The thumb of the rod hand frees a fishing reel's spool with this lever, reaching over the housing's rim. Datum: the lever's pivot axis, and the shoulder of its spindle as height 0, outward positive.
- Spindle: 6.5 mm with flats 4.8 mm apart, parallel to the lever's centreline, from 0 to 2.8 mm, with an M3 hole in its end. It stands in a 10 mm round recess with its floor at -0.1 mm.
- Housing: round, its axis 20.9 mm from the pivot. It slopes from height 3.7 at radius 14 to -2.5 at radius 28.5; its rim has radius 32 below -7.8.
- Swing: from 30 degrees on one side of the line through both axes to 26 on the other.
- The thumb pushes sideways with up to 50 N, at heights -18 to -5.
- A plastic shoe, 7.6 x 10.4 mm and 2.4 mm thick, faces the rim behind the thumb pad. It has a 1.8 mm peg, 2 mm long, with its centre 2.4 mm from the shoe's lower end, and 4.5 mm above the peg a hole for an M2 screw.
- Salt spray; in full view.
- 6,000 a year.

The lever has to leave a flat spindle, bend over the rim and widen into a pad for the thumb. I cast it in 316 stainless by the lost-wax process, which gives that curve without milling it all round, and polish it. Only the bore and the shoe's holes are cut.

The hub is 9.2 mm across, to turn in the 10 mm recess, and 3 mm thick. The spindle's flats end at 2.8 mm, so a screw and washer clamp the lever and not the spindle. The bore is broached 6.6 mm with flats 4.86 mm apart.

The arm is about 7 mm wide and 2.5 mm thick beside the hub. A 50 N push at the pad's lower end bends it with less than 50 MPa and twists it with roughly 100, which cast 316 bears. The pad grows to 10 mm wide and hangs down to -17.7 mm.

The shoe's seat is a flat 16 mm from the pivot. The rim comes out to about 12 mm on the lever's centreline, which leaves room for the 2.4 mm shoe. A 2 mm hole takes its peg, and a blind M2 thread its screw.

The model, in CadQuery:

```python
"""Clutch lever. Z is the pivot's axis, outward up, with the spindle's shoulder (the brief's height 0) at z = 36.3; X runs along the lever."""

from math import cos, pi, sin
import cadquery as cq

LEVER_Z = 36.3
LEVER_T = 3
CAM_KEY = (6.5, 4.8)
LEVER_BORE = (CAM_KEY[0] + 0.1, CAM_KEY[1] + 0.06)
LEVER_ROWS = [((1, 36.7), (1, 39.1), 3.6), ((5, 36.5), (5.6, 38.9), 3.5), ((9, 35.3), (10.6, 37.6), 3.5), ((12.3, 33.6), (16, 35.8), 3.9),
              ((14.4, 31.6), (20.6, 33.4), 4.4), ((15.2, 29.5), (22.4, 30.4), 4.8), ((15.2, 25), (22, 25), 5), ((15.2, 21.3), (20.4, 20.9), 4.7),
              ((15.3, 19.4), (18.8, 19.2), 4), ((15.7, 18.7), (17.4, 18.6), 2.8)]
SHOE_SEAT = 16
SHOE_Z = (19.6, 30)
SHOE_PEG = 22
SHOE_SCREW = 26.5
SHOE_TAP = 3.9
SHOE_DRILL = 4.6


def double_d(d, flats, height):
    flat_bar = cq.Workplane("XY").box(2 * d, flats, height, centered=(True, True, False))
    return cq.Workplane("XY").circle(d / 2).extrude(height).intersect(flat_bar)


def rails(rows):
    """The curves through the inner and outer points of the rows, with the half width as their y."""
    return [cq.Edge.makeSpline([cq.Vector(row[i][0], row[2], row[i][1]) for row in rows], parameters=list(range(len(rows)))) for i in (0, 1)]


def flowing(rows, n=2.0):
    """A loft through ovals that stand on the XZ plane and lean in from it for draft; n over 2 fills them out."""
    turns, lean, wires = [pi * k / 8 for k in range(9)], 0.03, []
    curves = rails(rows)
    for k in range(22):
        p, q = [c.positionAt(k / 21 * (len(rows) - 1), mode="parameter") for c in curves]
        a, b, depth = cq.Vector(p.x, 0, p.z), cq.Vector(q.x, 0, q.z), p.y
        half = (b - a) * 0.5
        edges = []
        for side in (1, -1):
            oval = []
            for t in turns:
                r = (abs(cos(t)) ** n + abs(sin(t)) ** n) ** (-1 / n)
                oval.append(a + half * (1 + r * cos(t) * (1 - lean * sin(t))) + cq.Vector(0, side * depth * r * round(sin(t), 9), 0))
            tangents = [cq.Vector(0, way * side * depth, 0) - half * lean for way in (1, -1)]
            edges.append(cq.Edge.makeSpline(oval, tangents=tangents, parameters=turns, scale=False))
        wires.append(cq.Wire.assembleEdges(edges))
    return cq.Solid.makeLoft(wires)


def shoe_pin(z, d, depth):
    """A cylinder square to the shoe's seat, measured from it."""
    return cq.Workplane("YZ", origin=(SHOE_SEAT, 0, z)).circle(d / 2).extrude(depth)


bored = True

lever = (
    cq.Workplane(obj=flowing(LEVER_ROWS, 2.8))
    .union(cq.Workplane("XY", origin=(0, 0, LEVER_Z)).circle(4.6).extrude(LEVER_T))
    .cut(cq.Workplane("XY").box(5, 20, 20).translate((SHOE_SEAT - 2.5, 0, SHOE_Z[1] + 0.1 - 10)))
)
if bored:
    lever = (
        lever.cut(double_d(*LEVER_BORE, LEVER_T + 2).translate((0, 0, LEVER_Z - 1)))
        .cut(shoe_pin(SHOE_PEG, 2, 2.5))
        .cut(shoe_pin(SHOE_SCREW, 2, SHOE_TAP))
        .cut(shoe_pin(SHOE_SCREW, 1.6, SHOE_DRILL))
    )

result = lever
```
